Electronics in a small boat sit on a shelf whose aft end lies under the fixed deck, where no screwdriver reaches once the deck is on. Something on the rail must hold that end down, yet let the shelf slide forward and out.

Datum: the screw's axis on the rail's top face.
- Rail: plastic, 8 mm wide, with a pilot hole for a 2.9 x 13 mm tapping screw (head 5.5 mm), which goes in before the deck. The screw should bite at least 7 mm.
- Shelf: 3 mm sheet lying on the rail. A slot 6.6 mm wide, open aft, ends in a half round about the axis.
- A case on the shelf ends 7 mm ahead of the axis.
- Lift when the boat is dropped: about 40 N.
- Damp, salty air.
- 400 a year.

A headed button does this: the shelf's slot slides round its neck and under its head. At 400 a year these small buttons fill gaps in a batch of sintered PA12, which also doesn't rust.

The neck is 6 mm, so the slot has 0.3 mm on each side. It is 3.5 mm high against a 3 mm shelf, which leaves 0.5 mm. A sintered neck can come out about 0.3 mm low and the sheet 0.15 mm too thick, which together take 0.45 mm: with a gap of only 0.1 mm some shelves would jam. Here the shelf slides even at that worst, with 0.05 mm to spare, but rattles a little more. The head is 1.9 mm thick, which is ample for 40 N.

The head is 12 mm across and stays 1 mm clear of the case. Its flat underside reaches 9.6 mm, so it covers 1.5 mm of shelf on each side of the slot. Beyond that the edge slopes up by 0.8 mm and leads the shelf in when it arrives slightly high.

The button is 5.4 mm tall, so the 13 mm screw bites 7.6 mm. The screw's head bears on the top and carries the 40 N into the rail.

The model, in FreeCAD:

```python
"""Shelf catch."""

import FreeCAD as App
import Part
from FreeCAD import Vector

PLATE = 3
CATCH_NECK, CATCH_HEAD, CATCH_H = 6, 12, 5.4  # the last screw lies under the deck and stays in: the shelf slides out from under its catch

neck, head, under = CATCH_NECK / 2, CATCH_HEAD / 2, PLATE + 0.5  # the shelf still slides if the neck is sintered low and the sheet is thick
catch = Part.makeCylinder(neck, under).multiFuse([
    Part.makeCone(head - 1.2, head, 0.8, Vector(0, 0, under)),
    Part.makeCylinder(head, CATCH_H - under - 0.8, Vector(0, 0, under + 0.8)),
])
catch = catch.cut(Part.makeCylinder(3.2 / 2, CATCH_H + 2, Vector(0, 0, -1)))

result = catch.removeSplitter()
Part.show(result)
```
